Three stages in a toy's gearbox each reduce 2.6:1, and I want one part to serve all three. It spins freely on steel pins of 2.0 mm; the pins are 10.8 mm apart. Two of these gears share one pin, between seats 14.4 mm apart, and the third runs on the other pin.

Teeth are module 0.6 with a 20 degree pressure angle. The first gear is driven by a 10-tooth pinion with a profile shift of +0.3. The last one drives a 28-tooth wheel, 3.5 mm wide, shifted -0.3, at 11.4 mm between centres.

With the toy's legs held, that last mesh carries 16 N. The fastest gear turns at about 1,900 rpm. The box is greased once and closed for life. 150,000 a year.

A reduction of 2.6 with module 0.6 and pins 10.8 mm apart gives 26 and 10 teeth: 0.6 × 36 / 2 = 10.8. The part is a 26-tooth wheel, 3 mm wide, with a 10-tooth pinion, 4 mm wide, on top. Two of them stack to 14 mm and leave 0.4 mm of float between the seats.

Ten teeth would be badly undercut at the root, so the pinion is shifted +0.3 and the wheel -0.3, which keeps the centre distance. The backlash, 0.1 mm, is taken from the pinion.

The worst tooth is on the last pinion: about 16 / (3.5 × 0.6 × 0.25) = 30 MPa. Acetal carries that and runs well on steel with a little grease.

The 2.2 mm bore leaves 0.2 mm of play. The wheel is cored to a 1.5 mm web and a 1.1 mm rim, because a solid disc would shrink unevenly and pull the teeth out of round. Both sets of teeth are moulded in one plate, so they run true to each other.

The model, in CadQuery:

```python
"""Stepped gear."""

from math import acos, cos, degrees, pi, radians, sin, tan
import cadquery as cq

LEAD_IN = 0.3
MODULE, PRESSURE, SHIFT = 0.6, 20, 0.3
BACKLASH = 0.1  # taken off the pinions, whose teeth are the stronger
PINION_TEETH = 10
STEP_TEETH = 26
PINION_TIP_CUT = 0.05
PINION_WIDE = 4.0
WHEEL_WIDE = 3.0
GEAR_WEB = 1.5
GEAR_RIM = 1.1
GEAR_PIN = 2.0
GEAR_BORE, GEAR_BOSS = GEAR_PIN + 0.2, 4.4


def polar(r, angle):
    return r * cos(radians(angle)), r * sin(radians(angle))


def turned(*outline):
    """The solid of revolution about z of an outline of (r, z) corners."""
    return cq.Workplane("XZ").polyline(outline).close().revolve(360, (0, 0, 0), (0, 1, 0))


def bore(d, z0, z1):
    """The room of a through hole, d across, with a lead-in at each end."""
    r = d / 2
    return turned((0, z0), (r + LEAD_IN, z0), (r, z0 + LEAD_IN), (r, z1 - LEAD_IN), (r + LEAD_IN, z1), (0, z1))


def root_radius(teeth, shift):
    return MODULE * (teeth / 2 - 1.25 + shift)


def involute(teeth, shift, first, thinned=0.0, tip_cut=0.0):
    """Outline of a spur gear, with the middle of one tooth at the angle first."""
    alpha, pitch = radians(PRESSURE), MODULE * teeth / 2
    base, root, tip = pitch * cos(alpha), root_radius(teeth, shift), pitch + MODULE * (1 + shift) - tip_cut
    thick = MODULE * (pi / 2 + 2 * shift * tan(alpha)) - thinned
    half = (base + tip) / 2

    def flank(r, middle, side):
        roll = acos(min(1, base / r))
        return polar(r, middle + side * degrees(thick / (2 * pitch) + tan(alpha) - alpha - tan(roll) + roll))

    outline = cq.Workplane("XY").moveTo(*flank(root, first, -1))
    for k in range(teeth):
        middle = first + k * 360 / teeth
        if k > 0:
            outline = outline.lineTo(*flank(root, middle, -1))
        outline = (
            outline.lineTo(*flank(base, middle, -1))
            .threePointArc(flank(half, middle, -1), flank(tip, middle, -1))
            .lineTo(*flank(tip, middle, 1))
            .threePointArc(flank(half, middle, 1), flank(base, middle, 1))
            .lineTo(*flank(root, middle, 1))
        )
    return outline.close()


def toothed_wheel(teeth, wide, hub):
    """A wheel on z = 0 with a gap on +x, cored from below to a web."""
    core = (
        cq.Workplane("XY")
        .circle(root_radius(teeth, -SHIFT) - GEAR_RIM)
        .circle(hub / 2)
        .extrude(wide - GEAR_WEB)
    )
    return involute(teeth, -SHIFT, 180 / teeth).extrude(wide).cut(core)


pinion = (
    involute(PINION_TEETH, SHIFT, 0, BACKLASH, PINION_TIP_CUT)
    .extrude(PINION_WIDE)
    .translate((0, 0, WHEEL_WIDE))
)

result = (
    toothed_wheel(STEP_TEETH, WHEEL_WIDE, GEAR_BOSS)
    .union(pinion)
    .cut(bore(GEAR_BORE, 0, WHEEL_WIDE + PINION_WIDE))
)
```
